A relay box on the outside of a wheelchair has to keep out rain and wheel splash. Its formed plastic cover closes against a flat, upright painted steel base of 172 × 114 mm, and we need the seal between them, 400 a year. Measured from the box's middle, the cover's rim and flange together cover the band from 154 × 96 mm (inside corners 6 mm) out to 170 × 112 mm. Four pillars inside the box stop the cover when its flange is 2 mm off the base. The cover is only 2 mm thick and is held by those four screws alone, so it can't press hard. Technicians open it now and then.

With a fixed 2 mm gap, the free thickness decides how hard the seal presses. I take 3 mm closed-cell EPDM foam, squeezed by a third. That takes up small waves in the sheet and the formed flange, and it is soft enough not to bow a thin cover between its screws. Closed cells matter because open foam would soak up the splash and hold it against the paint.

The ring fills the whole band, 8 mm wide on every side. The screws are inside it, so it needs no holes, and there is no leak path through it. Nor does anything else hold the ring on the upright base while the cover is off, and a loose one would sag out of the band. So I order the foam with adhesive on one face, and the ring is stuck to the painted base, 1 mm in from the edge all round. It stays there when a technician lifts the cover off.

It is laser-cut from sheet in one piece, without a joint at the corners. The outer corners have a 2 mm radius. A spare can be cut from the same file.

The part in build123d (millimetres):

```python
"""Box gasket."""

from math import acos, atan2, cos, degrees, hypot, radians, sin
from build123d import *

BOX = (158, 100, 47)
BOX_WALL = 2
BOX_CORNER = 8
BOX_FLANGE = 6
GASKET = 3  # free thickness; the face on z = 0 is adhesive, and sticks to the base


def polar(radius, angle):
    return radius * cos(radians(angle)), radius * sin(radians(angle))


def rounded(*circles):
    """The face whose edge runs anticlockwise round the circles (x, y, radius); a negative radius is a hollow corner."""
    runs = []
    for (x0, y0, r0), (x1, y1, r1) in zip(circles, circles[1:] + circles[:1]):
        out = Vector(polar(1, degrees(atan2(y1 - y0, x1 - x0) - acos((r0 - r1) / hypot(x1 - x0, y1 - y0)))))
        runs.append((Vector(x0, y0) + out * r0, Vector(x1, y1) + out * r1))
    edges = []
    for (a, b), (c, _) in zip(runs, runs[1:] + runs[:1]):
        edges.append(Edge.make_line(a, b))
        if (c - b).length > 1e-6:
            edges.append(Edge.make_tangent_arc(b, b - a, c))
    return Face(Wire(edges))


def oblong(x0, x1, y0, y1, r):
    return rounded((x0 + r, y0 + r, r), (x1 - r, y0 + r, r), (x1 - r, y1 - r, r), (x0 + r, y1 - r, r))


def box_outline(grow, corner=None):
    x, y = BOX[0] / 2 + grow, BOX[1] / 2 + grow
    return oblong(-x, x, -y, y, corner or BOX_CORNER + grow)


outline = box_outline(BOX_FLANGE, 2)
thickness = GASKET
holes = ()
windows = [box_outline(-BOX_WALL)]

with BuildPart() as plate:
    with BuildSketch():
        add(outline)
        for x, y, d in holes:
            with Locations((x, y)):
                Circle(d / 2, mode=Mode.SUBTRACT)
        for opening in windows:
            add(opening, mode=Mode.SUBTRACT)
    extrude(amount=thickness)

result = plate.part
```
